Three servo motors at the back of a robot's elbow drive its wrist, and this plate carries them and shuts the grease room in front. Measured from the middle shaft, two 2.2 kg motors sit 77 mm above and below, where their pinions mesh with gears on the shaft's axis; a 70 mm square spacer for the third is on the axis. All three have a 50 mm spigot and four M5 screws on an 80 mm circle. The casting's face is 124 × 264 mm, with a grease room 93 wide and 234 high, and M5 threads at ±52/±42 and ±47/±98 mm. Tooth forces reach 100 N, the plate rides on the arm, and 20 are needed a year.

The distance between pinion and gear axes matters most, so all three 50.05 mm spigot bores are milled in one plate of 6061-T6. Aluminium keeps the weight on the arm low.

At 122 × 256 mm with corners of 50, the plate covers the grease room with 11 mm or more to spare at the ends, enough for a bead of liquid gasket. Eight M5 clearance holes match the casting.

Screws in clearance holes don't hold a gear centre. Two 5 mm dowels do, 173 mm apart on a diagonal, in holes reamed through plate and casting together. Before that, a stepped plug through the middle bore centres the plate on the seat of the shaft's bearing in the casting: the screws' play alone lets it sit 0.25 mm off, enough to jam the gears.

The thickness of 12 mm comes from the motors' threads: M5 tapped right through gives 2.4 diameters in aluminium. The 100 N of tooth force is small beside that. All twelve threads open into the grease room, so their screws are set in thread locker, and the two motors and the spacer lie on liquid gasket, which also seals round their spigots.

The part in build123d (millimetres):

```python
"""Motor plate."""

import math
from build123d import *

MOTOR_PLATE = 12
WRIST_MODULE = 2
WRIST_PINION = 35
WRIST_WHEEL = 42
WRIST_MOTORS = WRIST_MODULE * (WRIST_PINION + WRIST_WHEEL) / 2
SERVOS = {"A1": (130, 195, 110, 145, 8, 22, 55, 9.0, "2.5 kW 12 Nm 4500 rpm"), "A2": (130, 205, 110, 145, 8, 22, 55, 10.0, "3 kW 14.3 Nm 4500 rpm"),
          "A3": (110, 190, 95, 130, 8, 19, 50, 6.0, "1.5 kW 7.2 Nm 4500 rpm"), "Wrist": (70, 145, 50, 80, 5, 14, 40, 2.2, "0.6 kW 1.9 Nm 6000 rpm"),
          "A6": (70, 112, 50, 80, 5, 10, 25, 1.5, "0.4 kW 1.3 Nm 6000 rpm"), "Tilt": (180, 290, 114.3, 200, 12, 35, 65, 19.0, "4 kW 12.7 Nm 3000 rpm"),
          "Table": (130, 180, 110, 145, 8, 22, 55, 8.0, "2 kW 6.4 Nm 3000 rpm")}
METRIC = {3: (0.5, 2.5, 3.4, 6.5, 5.5), 4: (0.7, 3.3, 4.5, 8.5, 7), 5: (0.8, 4.2, 5.5, 9.5, 8.5), 6: (1, 5, 6.6, 11, 10), 8: (1.25, 6.8, 9, 14.5, 13),
          10: (1.5, 8.5, 11, 17.5, 16), 12: (1.75, 10.2, 13.5, 19.5, 18), 16: (2, 14, 17.5, 25, 24), 20: (2.5, 17.5, 22, 33, 30)}
DOWN = (Align.CENTER, Align.CENTER, Align.MAX)
CUT = Mode.SUBTRACT


def spots(points, z=0, on=Location()):
    return [on * Pos(x, y, z) for x, y in points]


def corners(x, y):
    return [(x, y), (-x, y), (-x, -y), (x, -y)]


def polar(r, angle):
    return r * math.cos(math.radians(angle)), r * math.sin(math.radians(angle))


def bolt_circle(across, count, z=0, on=Location(), start=None):
    return spots([polar(across / 2, (180 / count if start is None else start) + k * 360 / count) for k in range(count)], z, on)


def lifted(places, by):
    return [at * Pos(0, 0, by) for at in places]


def drill(places, d, depth, above=0):
    with Locations(*lifted(places, above)):
        Cylinder(d / 2, depth + above, align=DOWN, mode=CUT)


def clear(places, size, depth, sunk=0, above=0):
    """Clearance holes for a screw, counterbored so deep."""
    drill(places, METRIC[size][2], depth, above)
    if sunk or above:
        drill(places, METRIC[size][3], sunk, above)


def plate(sketch, t, z=0, mode=Mode.ADD):
    extrude(Pos(0, 0, z) * sketch, t, dir=(0, 0, 1), mode=mode)


def rounded_box(w, h, r, at=(0, 0)):
    with BuildSketch() as s:
        with Locations(at):
            RectangleRounded(w, h, r)
    return s.sketch


PLATE_SCREWS, PLATE_DOWELS = corners(52, 42) + corners(47, 98), [(50.5, -70), (-50.5, 70)]

_, _, spigot, circle, size = SERVOS["Wrist"][:5]
with BuildPart() as p:
    plate(rounded_box(122, 256, 50), MOTOR_PLATE)
    for y in (-WRIST_MOTORS, 0, WRIST_MOTORS):
        drill([Pos(0, y, MOTOR_PLATE)], spigot + 0.05, MOTOR_PLATE)
        drill(bolt_circle(circle, 4, MOTOR_PLATE, Pos(0, y)), size, MOTOR_PLATE)
    clear(spots(PLATE_SCREWS, MOTOR_PLATE), 5, MOTOR_PLATE)
    drill(spots(PLATE_DOWELS, MOTOR_PLATE), 5, MOTOR_PLATE)

result = p.part
```
